Two upright plates carry the sloping seat of a robot arm on a welded pedestal. Design one that serves on both sides.

1. Datum: its lower rear corner, on a flat base plate that extends 202 mm forward from there.
2. The seat plate's underside is 104.3 mm above the datum and falls forward at 30°. The seat plate ends about 170 mm ahead of the datum.
3. A cross plate is welded between the two sides at the rear.
4. The arm's tilting moment is about 300 N m, shared by both sides.
5. All joints are welded, and the seat is machined flat afterwards.
6. 120 a year.

The slope and the rear height are given, so the open choices are how far forward the plate runs and how thick it is.

Run out to a point, the plate would end 104.3 / tan 30° = 181 mm from the datum, past the seat plate, in a feather edge that would burn away in the weld. I stop it at 166 mm, where it is still 8.4 mm high. The bead has something to hold there, and the seat is supported almost to its front edge.

At 10 mm thick, the S235 plate takes a solid fillet weld on each edge. Half the moment over its length is 150 / 0.166 = 900 N up at one end and down at the other, so stress is no issue; stiffness under the arm is what the thickness buys.

It is a flat laser-cut piece without holes, so the same part fits left and right. It is tumbled before welding.

The part in OpenSCAD (millimetres):

```openscad
// Wedge side.

$fn = 96;

ARM_AT = [385, 645, 1168];  // middle of the arm's foot
WEDGE_ANGLE = 30;
TOP = 1085;
WEDGE_X = [290, 500];
WEDGE_PLATE = 12;
WEDGE_TOP = [210, 15];
SKIM = 0.3;  // ground off the arm's seat after welding

WEDGE_FOOT = TOP + WEDGE_PLATE;
WEDGE_WALL = 10;

// The height of the sloping plate's underside, over the wedge's foot.
function under_wedge(x) =
    let (
        depth = SKIM - WEDGE_TOP[1],
        under_x = ARM_AT[0] + depth * sin(WEDGE_ANGLE),
        under_z = ARM_AT[2] + depth * cos(WEDGE_ANGLE)
    )
    under_z - (x - under_x) * tan(WEDGE_ANGLE) - WEDGE_FOOT;

WEDGE_HEEL = WEDGE_X[0] + 8;
WEDGE_TOE = WEDGE_X[1] - 36;

module wedge_side() {
    linear_extrude(height = WEDGE_WALL)
        polygon([
            [0, 0],
            [WEDGE_TOE - WEDGE_HEEL, 0],
            [WEDGE_TOE - WEDGE_HEEL, under_wedge(WEDGE_TOE)],
            [0, under_wedge(WEDGE_HEEL)]
        ]);
}

wedge_side();
```
